A belt pulley has to sit on a smooth 19 k6 motor shaft without play, pass 25 Nm in both directions and come off again in service; this part fills the space between the two, 5,000 times a year. Counted from the shaft's end, the pulley reaches from 4 to 34.8 mm and its bore opens toward the motor at 1:12 on diameter, being 22.8 mm wide at 8 mm, while a shoulder on the shaft stands at 35 mm. A nut with an M22 x 1 thread, 4 mm thick, lies against the pulley's outer face and pulls with 10.6 kN; friction may be as low as 0.12.

Wedging does the work. Half the taper is 1/24, so 10.6 kN of pull grips with 10.6 / (1/24 + 0.12) = 65.6 kN. At a radius of 9.5 mm and 0.12 friction that holds 75 Nm, three times what is asked. The slope is well under the friction, so the taper locks itself and needs a puller to let go.

The sleeve is 35 mm long and ends at the shoulder. A 1 mm slit along its whole length lets it spring over the shaft and then close on it. The M22 x 1 thread is 6 mm long, followed by a relief 2 mm wide and 20.6 mm across.

There the wall is only 0.8 mm, and the pull gives 10,600 / 49.5 mm² = 214 MPa, which is why I choose 42CrMo4. Cone and bore are turned in one chucking, so that the pulley runs true; the slit is milled last.

The part in build123d (millimetres):

```python
"""Taper sleeve. Drawn as the nut has wedged it between shaft and pulley; its slit lets it spring over the shaft."""

from build123d import *

JOURNAL_OVER = 0.01  # on diameter, for the shaft's k6
SHAFT_D = 19
SLEEVE_THREAD_D = 22
SLIT_W = 1
SLEEVE_THREAD_L, SLEEVE_RELIEF_D, SLEEVE_RELIEF_L = 6, 20.6, 2
CONE_D, CONE, SLEEVE_L = 22.8, 1 / 12, 35
CONE_TIGHT = 0.03  # on diameter, with the nut drawn up
CONE_FROM = SLEEVE_THREAD_L + SLEEVE_RELIEF_L


def half_section(points, plane=Plane.XZ):
    """A closed outline of (radius, z) points, for a revolve."""
    with BuildSketch(plane) as section:
        Polygon(*points, align=None)
    return section.sketch


def cone_radius(z):
    """Of the taper 1:12 between sleeve and pulley, at z from the shaft's end."""
    return (CONE_D + CONE * (z - CONE_FROM)) / 2


thread, relief, bore, tight = SLEEVE_THREAD_D / 2, SLEEVE_RELIEF_D / 2, (SHAFT_D + JOURNAL_OVER - CONE_TIGHT) / 2, CONE_TIGHT / 2
with BuildPart() as sleeve:
    revolve(half_section([(bore + 0.3, 0), (thread - 0.6, 0), (thread, 0.6), (thread, SLEEVE_THREAD_L), (relief, SLEEVE_THREAD_L), (relief, CONE_FROM),
                          (cone_radius(CONE_FROM) + tight, CONE_FROM), (cone_radius(SLEEVE_L) + tight, SLEEVE_L),
                          (bore + 0.3, SLEEVE_L), (bore, SLEEVE_L - 0.3), (bore, 0.3)]), Axis.Z)
    Box(CONE_D, SLIT_W, SLEEVE_L, align=(Align.MIN, Align.CENTER, Align.MIN), mode=Mode.SUBTRACT)

result = sleeve.part
```
